- Carries the tyre of a 43 mm driven wheel on a gearmotor shaft. A child pushes it on and pulls it off, with 60 N.
- Datum: the wheel's middle plane on the axle; outboard is positive, mm.
- Shaft: 3 diameter, 2.5 over a flat that runs from -3 to its end at +5; fully round further inboard.
- Shaft bush: 4 diameter, ends at -4.3.
- Gearbox: 12 x 10 in section, from -5 inboard.
- Tyre: two beads of 28.6 free bore, each lying 2 to 5.5 from the middle plane, with a gap between them.
- Chassis edge: at -10, 5 above the axle.
- Loads: 45 mN m peak torque, 10.5 N across the axle.
- A later sensor on the motor side must count steps of at most 15 mm of travel.
- Indoor use, 20,000 a year.

The grip has to hold a wheel and still yield to a child's hand. The boss is therefore split by a 1 mm slit, so it springs over the shaft. Four crush ribs, 0.1 mm high, do the gripping. They stop 2 mm short of the stiff face, where the boss could not open. The force is an estimated 37 to 74 N, and needs a test.

A square step in the D-hole seats on the shoulder of the shaft's flat and sets the wheel's place. The boss then stops 0.2 mm short of the bush.

ABS suits the springy boss, and 20,000 a year suits injection moulding. The mould parts on a 0.7 mm ridge round the rim. The ridge also keeps the tyre's beads apart, and the tyre hides the seam and gate.

Twelve teeth reach past the rim towards the motor: 135 / 12 = 11 mm of travel each. Four ribs tie the boss to every third tooth.

The model, in CadQuery:

```python
"""Hub."""

import math
import cadquery as cq

TRACK = 78
HUB_R, HUB_FACE, HUB_BACK, HUB_WALL, HUB_EDGE = 14.8, 5.5, -5, 1.8, 0.5
HUB_DISH_R, HUB_DISH = 13, 0.2
RIDGE_H, RIDGE_FOOT, RIDGE_TOP = 0.7, 4, 2.6  # stands between the tyre's beads
BOSS_D = 6.6
BOSS_GAP = 0.2
BOSS_LEAD_IN = 0.3
CRUSH_H, CRUSH_R, CRUSH_L, CRUSH_ANGLES = 0.1, 0.6, 4.5, (-90, -45, 45, 90)  # ribs in the split boss, which slides on with about 55 N
SLIT_W, SLIT_L = 1, 6.3
HUB_TEETH, TOOTH_W, TOOTH_IN, TOOTH_OUT, TOOTH_END = 12, 3, 12.4, 14.2, -7.5
HUB_RIBS, HUB_RIB_W, HUB_RIB_H = 4, 1.1, 2.5
DRAFT, ROOT_R = 1, 0.6  # of moulded walls
MOTOR_X = 34
SHAFT_D = 3
SHAFT_FLAT = 2.5
FLAT_FROM = 2
BUSH_Z = (-2.45, 0.7)
SHOULDER_Z = MOTOR_X + FLAT_FROM - TRACK / 2  # of the shaft's flat, from the wheel's middle
BOSS_END = MOTOR_X + BUSH_Z[1] + BOSS_GAP - TRACK / 2
SLOPE = math.tan(math.radians(DRAFT))


def hub_drum():
    """The hub's outside: a dished face, and a rim that tapers both ways from the ridge round its middle."""
    back_r, face_r = (HUB_R - (abs(z) - HUB_EDGE - RIDGE_FOOT / 2) * SLOPE for z in (HUB_BACK, HUB_FACE))
    return (
        cq.Workplane("XZ")
        .polyline([(0, HUB_BACK), (back_r - HUB_EDGE, HUB_BACK), (back_r, HUB_BACK + HUB_EDGE), (HUB_R, -RIDGE_FOOT / 2),
                   (HUB_R + RIDGE_H, -RIDGE_TOP / 2), (HUB_R + RIDGE_H - RIDGE_TOP * SLOPE, RIDGE_TOP / 2), (HUB_R, RIDGE_FOOT / 2),
                   (face_r, HUB_FACE - HUB_EDGE), (face_r - HUB_EDGE, HUB_FACE), (HUB_DISH_R + HUB_DISH, HUB_FACE),
                   (HUB_DISH_R, HUB_FACE - HUB_DISH), (0, HUB_FACE - HUB_DISH)])
        .close()
        .revolve(360, (0, 0), (0, 1))
    )


def down_from(z):
    """A workplane at height z that faces the motor."""
    return cq.Workplane(cq.Plane(origin=(0, 0, z), xDir=(1, 0, 0), normal=(0, 0, -1)))


floor = HUB_FACE - HUB_DISH - HUB_WALL
bore_r = SHAFT_D / 2

cavity = cq.Workplane("XY", origin=(0, 0, HUB_BACK)).circle(HUB_R - HUB_WALL).extrude(floor - HUB_BACK, taper=DRAFT)
boss = down_from(floor).circle(BOSS_D / 2).extrude(floor - BOSS_END, taper=DRAFT)
hub = (
    hub_drum()
    .cut(cavity)
    .union(boss)
    .edges(cq.selectors.BoxSelector((-HUB_DISH_R, -HUB_DISH_R, floor - HUB_DISH), (HUB_DISH_R, HUB_DISH_R, floor + HUB_DISH)))
    .fillet(ROOT_R)
)

# teeth for an encoder, on the motor side
teeth = (
    down_from(floor)
    .polarArray((TOOTH_IN + TOOTH_OUT) / 2, 180 / HUB_TEETH, 360, HUB_TEETH)
    .rect(TOOTH_OUT - TOOTH_IN, TOOTH_W)
    .extrude(floor - TOOTH_END, taper=DRAFT)
)
hub = hub.union(teeth)

# ribs from the boss to every third tooth
rib_pair = down_from(floor).rect(TOOTH_IN + TOOTH_OUT, HUB_RIB_W).extrude(HUB_RIB_H, taper=DRAFT)
for i in range(HUB_RIBS // 2):
    hub = hub.union(rib_pair.rotate((0, 0, 0), (0, 0, 1), (180 + 360 * i) / HUB_RIBS))

# hole for the N20 shaft
bore = (
    cq.Workplane("XZ")
    .polyline([(0, BOSS_END), (bore_r + BOSS_LEAD_IN, BOSS_END), (bore_r, BOSS_END + BOSS_LEAD_IN),
               (bore_r, HUB_FACE), (0, HUB_FACE)])
    .close()
    .revolve(360, (0, 0), (0, 1))
)
hub = hub.cut(bore)

# its flat, whose square step seats on the shaft's shoulder
flat_l = bore_r - CRUSH_R
flat = (
    cq.Workplane("XY")
    .box(flat_l, SHAFT_D, HUB_FACE - HUB_DISH - SHOULDER_Z, centered=(False, True, False))
    .translate((bore_r - SHAFT_FLAT - flat_l, 0, SHOULDER_Z))
)
hub = hub.union(flat)

# crush ribs end short of the stiff face, so the wheel slides on and off by hand
crush_at = bore_r - CRUSH_H + CRUSH_R
crush_ribs = (
    cq.Workplane("XY", origin=(0, 0, SHOULDER_Z))
    .pushPoints([(crush_at * math.cos(math.radians(angle)), crush_at * math.sin(math.radians(angle))) for angle in CRUSH_ANGLES])
    .circle(CRUSH_R)
    .extrude(CRUSH_L, taper=DRAFT)
)
hub = hub.union(crush_ribs)

# the slit lets the boss spring over the shaft
slit_h = HUB_FACE - BOSS_END
slit_growth = 2 * slit_h * math.tan(math.radians(DRAFT / 2))  # towards the boss's end
slit = (
    cq.Workplane("XY", origin=(SLIT_L / 2, 0, BOSS_END))
    .rect(SLIT_L + slit_growth, SLIT_W + slit_growth)
    .extrude(slit_h, taper=DRAFT / 2)
)
hub = hub.cut(slit)

result = hub
```
